A small camera hangs in a quadcopter's nose between two posts, and this piece joins it to one of them. The same piece must serve left and right.

Datum: the post's axis at mid-height, x toward the tail. The post is 5 mm across and stands between two plates 30.5 mm apart. The camera's flat side lies 9.5 mm inboard of the axis. Its pivot, an M2 thread, is at x = 12, mid-height. On one side a second M2 thread sits 7 mm from the pivot, 50 degrees below the rearward line when the camera is level. Washers are 5 mm across.

The pilot tilts the camera by hand from level to at least 40 degrees nose up; it must stay put in flight and not go further than the setting range. The camera weighs about 8 g. Keep motor vibration out of the picture, and let it give in a crash. 6,000 a year.

Vibration and crashes ask for something soft, so the cheek is moulded in TPU, which also grips when squeezed: tightening the M2 screws presses its 3.5 mm wall on the camera, and friction holds the tilt.

A sleeve with a 5 mm bore and 1.75 mm wall slides over the post. It is 30.5 mm long, so the plates keep it from moving up or down. From it the wall steps inboard to the camera's side and runs back to x = 23.

The pivot has a 2.2 mm hole. Round it runs a slot of the same width at 7 mm radius, 45 degrees long from the level position; its ends stop the lock screw. The wall is 25 mm high, so the lock screw's washer, which reaches 9.5 mm from mid-height at most, still lies fully on it.

The piece is not handed: turned over, it fits the other post. The rear corners are rounded to 5 mm, and an oval window opens the front of the sleeve.

The part in FreeCAD (millimetres):

```python
"""Camera cheek. The right one, z up: its slot lies above the pivot and stays empty.
The left is the same piece, turned over, which brings the slot down to the lock screw."""

import math

import FreeCAD as App
import Part
from FreeCAD import Vector

MIDDLE_T = 2.5
ARM_T = 6
POST_D = 5
POST_L = 22
NOSE_POST_L = POST_L + MIDDLE_T + ARM_T
M2_CLEAR = 2.2
NOSE_POST = (-110, 19)
CAMERA_X = -98
CAMERA_W = 19
CAMERA_MOST = 45
LOCK_R, LOCK_ANGLE = 7, 50  # the lock screw, behind and below the pivot on the left; above it as drawn here
SLEEVE_D, CHEEK_T, CHEEK_H, CHEEK_FROM, CHEEK_TO, SLEEVE_WINDOW = 8.5, 3.5, 25, 7, 23, (3.4, 11.5)


def cheek_line():
    """The middle of the cheek's wall in plan, from the sleeve back."""
    y = CAMERA_W / 2 + CHEEK_T / 2 - NOSE_POST[1]
    return [(0, 0), (CHEEK_FROM, y), (CHEEK_TO, y)]


def polar(radius, angle):
    """A vector in the XZ plane, its angle in degrees from x towards z."""
    a = math.radians(angle)
    return Vector(radius * math.cos(a), 0, radius * math.sin(a))


def arc_slot(center, radius, start, end, width):
    """The face of a round-ended slot along an arc in the XZ plane."""
    r = width / 2
    middle = (start + end) / 2
    inner, outer = radius - r, radius + r
    arcs = [
        (polar(outer, start), polar(outer, middle), polar(outer, end)),
        (polar(outer, end), polar(radius, end) + polar(r, end + 90), polar(inner, end)),
        (polar(inner, end), polar(inner, middle), polar(inner, start)),
        (polar(inner, start), polar(radius, start) + polar(r, start - 90), polar(outer, start)),
    ]
    edges = [Part.Arc(*[center + p for p in points]).toShape() for points in arcs]
    return Part.Face(Part.Wire(edges))


pivot, (_, knee, end) = CAMERA_X - NOSE_POST[0], cheek_line()

outline = [
    (-1.5, -CHEEK_T / 2),
    (knee[0] - 1, knee[1] - CHEEK_T / 2),
    (end[0], end[1] - CHEEK_T / 2),
    (end[0], end[1] + CHEEK_T / 2),
    (knee[0] + 1, knee[1] + CHEEK_T / 2),
    (2.5, CHEEK_T / 2),
]
points = [Vector(x, y, -CHEEK_H / 2) for x, y in outline]
cheek = Part.Face(Part.makePolygon(points + points[:1])).extrude(Vector(0, 0, CHEEK_H))
corners = [e for e in cheek.Edges
           if abs(e.CenterOfMass.x - end[0]) < 0.01 and e.BoundBox.YLength > CHEEK_T / 2]
cheek = cheek.makeFillet(5, corners)

bottom = Vector(0, 0, -NOSE_POST_L / 2)
cheek = cheek.fuse(Part.makeCylinder(SLEEVE_D / 2, NOSE_POST_L, bottom)).removeSplitter()
cheek = cheek.cut(Part.makeCylinder(POST_D / 2, NOSE_POST_L + 2, bottom - Vector(0, 0, 1)))

side = Vector(0, -CHEEK_TO, 0)
through = Vector(0, 2 * CHEEK_TO, 0)

# the standoff shows here
center = side + Vector(-SLEEVE_D / 2, 0, 0)
ellipse = Part.Ellipse(center + Vector(0, 0, SLEEVE_WINDOW[1]), center + Vector(SLEEVE_WINDOW[0], 0, 0), center)
window = Part.Face(Part.Wire([ellipse.toShape()])).extrude(through)

pivot_at = side + Vector(pivot, 0, 0)
pivot_hole = Part.makeCylinder(M2_CLEAR / 2, 2 * CHEEK_TO, pivot_at, Vector(0, 1, 0))
lock_slot = arc_slot(pivot_at, LOCK_R, LOCK_ANGLE, LOCK_ANGLE + CAMERA_MOST, M2_CLEAR).extrude(through)

for cutter in (window, pivot_hole, lock_slot):
    cheek = cheek.cut(cutter)

result = cheek.removeSplitter()
Part.show(result)
```
